A gas spring lifts a tilting head through this part, which holds the spring's upper eye. With the pin's axis as datum, the head's block has a flat underside 10 mm above, and an upright nose plate has its rear face 10 mm ahead, with two 6.6 mm holes 38 and 52 mm below. The eye is 16 mm across and 10 mm thick, on an 8 mm pin whose clip groove starts 21.3 mm from the head. Relative to the head, the spring swings from 11 degrees behind straight down to just past straight back. It pushes with up to 1,300 N. The spring is pinned on the bench and brought in from below. Thirty a year, in a place that is open below and can be splashed with disinfectant.

The thrust points up and forward, so I let the part bear on the block above and the nose plate ahead. The screws then only hold it in place, apart from a pull of about 80 N when the head is tipped.

It is milled from 304 flat bar, 20 mm deep, 21 mm wide and 70 mm long; 21 mm suits the pin. A channel 11 mm wide runs the full length and is open to the rear, where the spring swings. It leaves two 5 mm legs, on which the pin presses with 1,300 / (2 x 5 x 8) = 16 MPa.

In front an 8 mm web joins the legs and takes two M6 threads. The eye would strike this web, so the top 38 mm is cut right through as a fork, with 5 mm corners at its root. Channel and fork are milled in one set-up.

The part in FreeCAD (millimetres):

```python
"""Crank clevis."""

import FreeCAD as App
import Part
from FreeCAD import Vector

PLATE = 5
GAS_CRANK = (54, -20)  # the pin, 54 ahead of the head's tilt axis and 20 below it
GAS_EYE = 8.1
LUG_GAP = 11
OVER_LUGS = LUG_GAP + 2 * PLATE  # the width over both legs, which the pin spans
CLEVIS_W, CLEVIS_L, CLEVIS_FORK, CLEVIS_WEB, CLEVIS_R = 20, 70, 38, 8, 5  # the fork's depth is measured from the top
CLEVIS_SCREWS = (-58, -72)  # heights from the head's tilt axis, which lies 20 above the pin
XP = Vector(1, 0, 0)
YP = Vector(0, 1, 0)

half = CLEVIS_W / 2
clevis = Part.makeBox(CLEVIS_W, OVER_LUGS, CLEVIS_L, Vector(-half, -OVER_LUGS / 2, half - CLEVIS_L))
channel = Part.makeBox(CLEVIS_W, LUG_GAP, CLEVIS_L, Vector(-half - CLEVIS_WEB, -LUG_GAP / 2, half - CLEVIS_L))
clevis = clevis.cut(channel)

fork = Part.makeBox(half, LUG_GAP, 2 * CLEVIS_FORK, Vector(0, -LUG_GAP / 2, half - CLEVIS_FORK))
fork = fork.makeFillet(CLEVIS_R, [e for e in fork.Edges if e.BoundBox.XLength > half / 2])
clevis = clevis.cut(fork)

eye = Part.makeCylinder(GAS_EYE / 2, 2 * OVER_LUGS, Vector(0, -OVER_LUGS, 0), YP)
clevis = clevis.cut(eye)
for z in CLEVIS_SCREWS:
    screw = Part.makeCylinder(6 / 2, 2 * CLEVIS_W, Vector(-CLEVIS_W, 0, z - GAS_CRANK[1]), XP)
    clevis = clevis.cut(screw)

result = clevis.removeSplitter()
Part.show(result)
```
